The angle sensor of a hollow-shaft motor sits behind the motor, while the pulley is in front. This part carries the sensor's magnet through the motor and turns with the pulley.

Distances run from the motor's mounting face toward the pulley:

- motor bore: 8 mm, ending at 24 mm;
- pulley socket: from 24 to 25.6 mm, 8 mm across with a flat 3 mm from the axis, then a pilot for an M2 screw up to 31.9 mm;
- magnet: 6 mm across, 2.5 mm thick, magnetised across its diameter, with its free face at -6.2 mm;
- the magnet may not slip in angle against the pulley;
- shaft and magnet are drawn out through the bore, together with the pulley;
- no load but its own weight, at 450 rpm, up to 60 °C.

Make 100 a year.

Everything has to pass an 8 mm bore, so the shaft is 7.8 mm across over its whole 31.8 mm. It must not disturb the magnet's field, which rules out plain steel. With no torque to carry, printed PETG is enough.

A flat at the pulley end keys it in the socket. At the other end a pocket of 6.1 x 2.5 mm takes the magnet in glue, with a 0.85 mm wall round it. Behind the magnet a 4.2 mm bore runs up to 19 mm, where the head of an M2 x 12 screw rests. That leaves 6.6 mm of shaft under the head and 5.4 mm of thread in the pulley. The screw goes in before the magnet closes the bore.

I print it upright on the pulley end, with a brim because it is slender. From there the holes only widen upward, and the flat runs out at 45 degrees, so nothing needs support.

The model, in build123d:

```python
"""Magnet shaft."""

import math
from build123d import *

M2_CLEAR = 2.4
M2_HEAD_BORE = 4.2
LEAD = 0.5  # lead-in on seats, journals and spigots
PUSH = 0.2  # play of a spigot, taken off the spigot
MOTOR_H = 24
MOTOR_BORE = 8
KEY_H, KEY_FLAT = 1.6, 3  # D-shaped socket for the magnet shaft
MAGNET_D, MAGNET_H, SENSOR_GAP = 6, 2.5, 1  # magnetised across its diameter
SENSOR = (4.4, 5, 1.2)  # AS5047D in TSSOP-14
MAGNET_SCREW_Z, GLUE_PLAY = 19, 0.1
BOARD_Z = 10.6  # the sensor's side
MOTOR_Z = 19
MAGNET_Z = BOARD_Z + SENSOR[2] + SENSOR_GAP - MOTOR_Z  # the magnet's face, from the motor's mounting face


def half_section(*points):
    """A face in the XZ plane through (radius, z), to be revolved."""
    with BuildSketch(Plane.XZ) as section:
        Polygon(*points, align=None)
    return section.sketch


def bore_section(d, z0, z1, lead=LEAD):
    """Half section of a bore that is entered at z0, with its lead-in."""
    way = math.copysign(lead, z1 - z0)
    return half_section((0, z0), (d / 2 + lead, z0), (d / 2, z0 + way), (d / 2, z1), (0, z1))


def spigot_section(d, z0, z1, lead=LEAD):
    """Half section of a spigot or journal whose free end is z1, with its lead-in."""
    way = math.copysign(lead, z1 - z0)
    return half_section((0, z0), (d / 2, z0), (d / 2, z1 - way), (d / 2 - lead, z1), (0, z1))


top = MOTOR_H + KEY_H
with BuildPart() as shaft:  # no wider than the motor's bore: pulley, shaft and magnet go in and come out as one
    revolve(spigot_section(MOTOR_BORE - PUSH, MAGNET_Z, top, 0.3), Axis.Z)
    with BuildSketch(Plane.XZ):  # the flat that keys it to the pulley
        flat = KEY_FLAT - PUSH / 2
        Polygon((flat, top), (flat, MOTOR_H - LEAD), (flat + 2, MOTOR_H - LEAD - 2), (flat + 2, top), align=None)
    extrude(amount=MOTOR_BORE, both=True, mode=Mode.SUBTRACT)
    revolve(bore_section(MAGNET_D + GLUE_PLAY, MAGNET_Z, MAGNET_Z + MAGNET_H, 0.15), Axis.Z, mode=Mode.SUBTRACT)
    with Locations(Plane.YX.offset(-MAGNET_Z)):
        CounterBoreHole(M2_CLEAR / 2, M2_HEAD_BORE / 2, MAGNET_SCREW_Z - MAGNET_Z)

result = shaft.part
```
